One ring nut holds the upper half of a bottle-top burette down on its liquid block, and users undo it to clean the cylinder. Taking the rim of the block's cup as datum, the cup has a 46 x 1.5 outside thread over the top 7 mm; a sleeve standing on the glass cylinder has a 44 mm flange from 0.4 to 2.5 mm above the rim, and is 41.5 mm across just above it. There is room from 8.5 mm below the rim to 9 mm above, in a housing that leaves 52 mm diameter from the rim upward but narrows to 50.7 mm at the lower end, and the service tool has a 50.8 mm jaw with teeth of 0.6 mm radius every 12 degrees. Forcing the drive against a capped outlet lifts the sleeve with 565 N, the push of glass and seal included; titrant drips, dilute acids and bases and 15 to 40 C are normal, and 10,000 are needed yearly.

The nut pulls the sleeve's flange toward the cup. The flange stays 0.4 mm clear of the rim, so tightening presses the sleeve onto the glass.

An inward lip, 2.5 mm thick with a 41.8 mm bore, reaches 1.1 mm over the flange. At 565 N it bears with 565/(π × (22² − 20.9²)) = 3.8 MPa. The wall above the cup's thread, measured behind the grooves, sees 565/(π × (24.6² − 23²)) = 2.4 MPa. Both are low for PP with 30 % glass, which creeps less than plain PP under a joint that stays tight for months.

Sixty grooves, 0.55 mm deep, run down the outside. They give fingers a grip, and at 6 degrees apart every second one takes a tooth of the tool. The outside is 50.6 mm, which fits the jaw. The housing is 50.9 mm across at the nut's lower edge, which leaves only 0.1 mm a side, less than such mouldings vary, so the nut may rub there. The housing's wall must be relieved by 0.3 mm at that place before it is made.

The nut is injection moulded on an unscrewing core. The grooves lie along the pull, so the outside needs no side cores.

The model, in build123d:

```python
"""Retaining ring, upright as fitted; the rim of the cup lies at z = 33."""

from math import radians, tan
from build123d import *

DRAFT = 0.7
CUT = Mode.SUBTRACT
CUP_D = 46
CUP_THREAD = 26
SLEEVE_FLANGE = 35.5


def outline(points, plane=Plane.XY):
    """A face through (u, v) points; a third number rounds that corner."""
    face = Face(Wire.make_polygon([p[:2] for p in points]))
    for u, v, r in (p for p in points if len(p) > 2):
        face = face.fillet_2d(r, [face.vertices().sort_by_distance((u, v))[0]])
    return plane * face


def turned(*points, on=Plane.XY):
    """The (radius, height) outline, revolved about the plane's normal."""
    return on * Solid.revolve(outline(points, Plane.XZ), 360, Axis.Z)


def post(d, start, end, on=Plane.XY, draft=0):
    """A round post along the plane's normal, d at its start and narrowing by its draft."""
    return turned((0, start), (d / 2, start), (d / 2 - abs(end - start) * tan(radians(draft)), end), (0, end), on=on)


def grooves(r, low, high, count, d=1.4, depth=0.55):
    """Cutters for the grip grooves of a drafted rim, r at its low end."""
    with PolarLocations(r + d / 2 - depth, count, 180 / count) as places:
        return [place * post(d, low, high, draft=-DRAFT) for place in places.locations]


low, top = CUP_THREAD - 0.5, SLEEVE_FLANGE + 2.5
with BuildPart() as part:
    add(turned((CUP_D / 2, low), (25.3, low), (25.15, top, 0.8), (20.9, top), (20.9, SLEEVE_FLANGE), (CUP_D / 2, SLEEVE_FLANGE)))
    add(grooves(25.3, low - 1, top + 1, 60), mode=CUT)

result = part.part
```
